Twelve of these a year carry the motors of a small quadcopter. The inner end is clamped between two flat plates by M3 screws at 0 and 13 mm along the arm, and the plates cover roughly its first 21 mm. The motor's axis stands at 91 mm. Its foot is 24 mm across, with four M3 holes on a 16 mm circle at 45° to the arm's line, and the end of its 4.4 mm shaft must stay free. Full thrust is 8 N upward, and knocks in trees will be far harder than that. Three 1.6 mm motor wires are tied along the top. The arm should hardly bend, or the flight control suffers, and it should be light.

Bending at the outer screw hole governs. A 10 x 6 mm bar with a 3.2 mm hole has a section modulus of 6.8 x 6² / 6 = 40.8 mm³. Thrust 78 mm away gives 8 x 78 / 40.8 = 15 MPa, and at about 500 MPa the 7075 yields only near 260 N on the motor, which leaves room for knocks. The tip rises 0.1 mm at full thrust.

The outline is flat, so the arm is drilled and routed from 6 mm sheet and anodised. The bar widens to a 25 mm disc, just over the motor's foot, through 16 mm radii that avoid a sharp step. A 7 mm hole frees the shaft's end. Beyond the motor a notched nose reaches about 21 mm from the axis; its notch has a 3 mm radius, so that a 4 mm cutter can make it.

The model, in CadQuery:

```python
"""Arm."""

import cadquery as cq

QUARTERS = [(-1, -1), (1, -1), (1, 1), (-1, 1)]
M3_CLEAR = 3.2
ARM_T = 6
ARM_L = 91
ARM_W = 10
ARM_BOLT = 13  # from the inner screw to the outer screw
ARM_PAD_D, ARM_NOSE, ARM_NOSE_W, ARM_SHAFT_HOLE = 25, 22, 13, 7
MOTOR_BOLT_CIRCLE = 16  # 2207 motor foot: four M3 holes, 16 mm across
MOTOR_HOLES = [(ARM_L + a * MOTOR_BOLT_CIRCLE / 8 ** 0.5, b * MOTOR_BOLT_CIRCLE / 8 ** 0.5) for a, b in QUARTERS]

pad = cq.Workplane("XY", origin=(ARM_L, 0, 0)).circle(ARM_PAD_D / 2).extrude(ARM_T)
nose = (
    cq.Workplane("XY", origin=(ARM_L, 0, 0))
    .polyline([(0, -ARM_NOSE_W * 0.7), (ARM_NOSE, -ARM_NOSE_W / 2), (ARM_NOSE - 3, 0), (ARM_NOSE, ARM_NOSE_W / 2), (0, ARM_NOSE_W * 0.7)])
    .close()
    .extrude(ARM_T)
)

arm = (
    cq.Workplane("XY")
    .center(ARM_L / 2, 0)
    .slot2D(ARM_L + ARM_W, ARM_W)
    .extrude(ARM_T)
    .union(pad)
    .union(nose)
)
arm = arm.edges("|Z").filter(lambda e: ARM_L / 2 < e.Center().x < ARM_L).fillet(16)
arm = arm.edges("|Z").filter(lambda e: ARM_L < e.Center().x < ARM_L + ARM_NOSE - 1).fillet(3)
arm = arm.edges("|Z").edges(">X").fillet(1.5)

arm = (
    arm.faces(">Z")
    .workplane(origin=(0, 0, 0))
    .pushPoints([(0, 0), (ARM_BOLT, 0), *MOTOR_HOLES])
    .hole(M3_CLEAR)
    .faces(">Z")
    .workplane(origin=(ARM_L, 0, 0))
    .hole(ARM_SHAFT_HOLE)
)

result = arm
```
